- Purpose: takes the side play out of a folding knife's pivot, and is then left there with threadlocker. It isn't tightened hard.
- Datum: underside of its head, depths inward.
- The head sits in a loose ring: recess 5.6 mm across, 1.4 deep, floor 0.6 thick with a 4.2 bore.
- Next is laminate from 0.6 to 1.6, hole 4.1.
- The pivot shaft's end lies at 1.3. It is tapped M2.5 x 0.45 for 5 mm, to depth 6.3.
- The shaft must be free to come closer as play is taken up.
- Adjusted from outside with a common hand key; nothing may stand out of the ring to catch in a pocket.
- Blood and tap water.
- Yearly need: 2,000.

The recess gives only 1.4 mm of height, and the key has to fit inside it. The head is 5.5 mm across, with a 1.1 mm side and a 0.3 mm dome, so it ends level with the ring. A socket for a 2 mm hex key goes 1.2 mm deep, broached over a 2.1 mm pilot hole drilled to 1.5.

That hole ends 0.1 mm below the head. The first 0.8 mm of shank is therefore kept at 3.97 mm, which leaves 0.9 mm of wall round it. It is the head that centres the screw in the ring, with 0.05 mm of play a side in the recess; the shank has 0.115 mm in the bore. The thick part stops 0.5 mm short of the pivot shaft, so the screw can draw up play before they meet.

A 1.9 mm neck gives the threading tool its run-out. The M2.5 thread follows to 5.5 mm: 3.6 mm is engaged, and 0.8 mm of tapped depth stays free. It is turned from 303 stainless.

CAD program (OpenSCAD, mm):

```openscad
// Pivot screw.

$fn = 96;
eps = 0.01;

PIVOT = 4;
PIVOT_PLAY = 0.03;
STEM = PIVOT - PIVOT_PLAY;
HEAD_D = 5.5;
HEAD_H = 1.1;
DOME = 0.3;
PIVOT_THREAD = 2.5;
PILOT_L = 0.8;
THREAD_L = 4.7;
NECK_D = 1.9;
NECK_L = 1.1;
SOCKET_AF = 2.05;
SOCKET_DEPTH = 1.2;
SOCKET_PILOT = 2.1;  // for a 2 mm hex key
SOCKET_DRILL = 1.5;

// A domed head on Z = 0, over a shank given as [r, z] from the head to the tip.
module headed(shank) {
    r = HEAD_D / 2;
    dome_r = (r^2 + DOME^2) / (2 * DOME);
    dome_a = asin(r / dome_r);
    steps = 16;
    dome = [for (i = [0:steps - 1])
        let (a = dome_a * i / steps)
        [dome_r * sin(a), HEAD_H + DOME - dome_r + dome_r * cos(a)]];

    rotate_extrude()
        polygon(concat(
            dome,
            [[r, HEAD_H], [r, 0]],
            shank,
            [[0, shank[len(shank) - 1][1]]]
        ));
}

r = PIVOT_THREAD / 2;
neck = -PILOT_L - NECK_L;
tip = -PILOT_L - THREAD_L;
crest = HEAD_H + DOME;

module socket() {
    translate([0, 0, crest - SOCKET_DEPTH])
        cylinder(d = SOCKET_AF / cos(30), h = SOCKET_DEPTH + eps, $fn = 6);
}

module pilot() {
    translate([0, 0, crest - SOCKET_DRILL])
        cylinder(d = SOCKET_PILOT, h = SOCKET_DRILL + eps);
}

difference() {
    headed([
        [STEM / 2, 0],
        [STEM / 2, -PILOT_L],
        [NECK_D / 2, -PILOT_L],
        [NECK_D / 2, neck],
        [r, neck],
        [r, tip + r - NECK_D / 2],
        [NECK_D / 2, tip]
    ]);
    socket();
    pilot();
}
```
